This is the plain outer cover between a camera lens's focus ring and aperture ring. It moves forward 11.3 mm with the optics, and it also seats a spring. The datum is a front-facing step on the optical tube; plus is forward.

- Tube: M45 x 0.5 male thread, from -3.8 to 0 mm.
- Focus ring: 50.4 mm bore, from -8.8 to +6.7 mm with the lens at infinity. No gap may open at full travel.
- Drive sleeve's neck: 44.95 mm across, ending at -5.3 mm.
- Aperture ring: skirt 43 mm across; its lip, 50.4 mm bore, starts at 12.7 mm. Pushed back, its web comes to 13.0 mm.
- Spring: 43.7 to 47.7 mm across, 4.4 mm high, pressing with up to 8 N on a ring 48.2 mm across whose rear face is at 10.3 mm.
- Handled daily, and seen. 10,000 a year.

The cover has to reach under both neighbours. At the rear it runs to -7.5 mm, so at full travel it is at +3.8 mm, still 2.9 mm inside the focus ring. At the front it ends at 12.9 mm, just under the aperture ring's lip and 0.1 mm short of the web when that is pushed back.

The outside is a plain 50 mm, 0.2 mm clear of both bores. Inside, the M45 thread pulls a ledge onto the tube's step. That ledge has a 43.6 mm bore for the skirt, and its front face at 5.9 mm seats the spring at its 4.4 mm height. From there a 48.4 mm bore clears the sprung ring and leaves a 0.8 mm wall. The tail is bored 46 mm to pass over the neck.

Every surface is round, so it is turned complete from 6061-T6 tube and anodised black, with no milling.

The model, in CadQuery:

```python
"""Middle sleeve. Plus z is forward, and z = 0 lies 31.3 mm behind the tube's step, which is at TUBE_SHOULDER."""

import cadquery as cq

EDGE, SMALL_EDGE = 0.3, 0.15
RELIEF = 0.9
MIDDLE_D, MIDDLE_FROM, MIDDLE_END = 50, 23.8, 44.2
MIDDLE_THREAD, MIDDLE_THREAD_FROM, TUBE_SHOULDER, MIDDLE_BORE = 45, 27.5, 31.3, 48.4
INNER_SKIRT_D = 43
PRESET_FROM = 41.6
PRESET_SPRING = {"bore": 43.7, "d": 47.7, "t": 0.5, "waves": 2, "fitted": 4.4, "free": 5.6}  # a folded washer: 2.4 N, and 8 N when pushed
PRESET_SPRING_FROM = PRESET_FROM - PRESET_SPRING["fitted"]


def undercut(d, floor, width=RELIEF):
    """The corners of a nut's run-out groove, down to its floor."""
    return [(d, floor + width), (d + 0.2, floor + width), (d + 0.2, floor)]


MIDDLE = [
    (MIDDLE_THREAD + 1, MIDDLE_FROM), (MIDDLE_D, MIDDLE_FROM), (MIDDLE_D, MIDDLE_END), (MIDDLE_BORE, MIDDLE_END),
    (MIDDLE_BORE, PRESET_SPRING_FROM), (INNER_SKIRT_D + 0.6, PRESET_SPRING_FROM), (INNER_SKIRT_D + 0.6, TUBE_SHOULDER),
    *undercut(MIDDLE_THREAD, TUBE_SHOULDER, -RELIEF)[::-1], (MIDDLE_THREAD, MIDDLE_THREAD_FROM), (MIDDLE_THREAD + 1, MIDDLE_THREAD_FROM)]


def half_section(corners):
    """The sketch that a round piece is revolved from."""
    points = [(d / 2, z) for d, z in corners]
    return (
        cq.Sketch()
        .polygon(points + points[:1])
        .vertices("<Y").chamfer(EDGE)
        .reset()
        .vertices(">Y").chamfer(SMALL_EDGE)
        .reset()
    )


result = cq.Workplane("XZ").placeSketch(half_section(MIDDLE)).revolve(360, (0, 0, 0), (0, 1, 0))
```
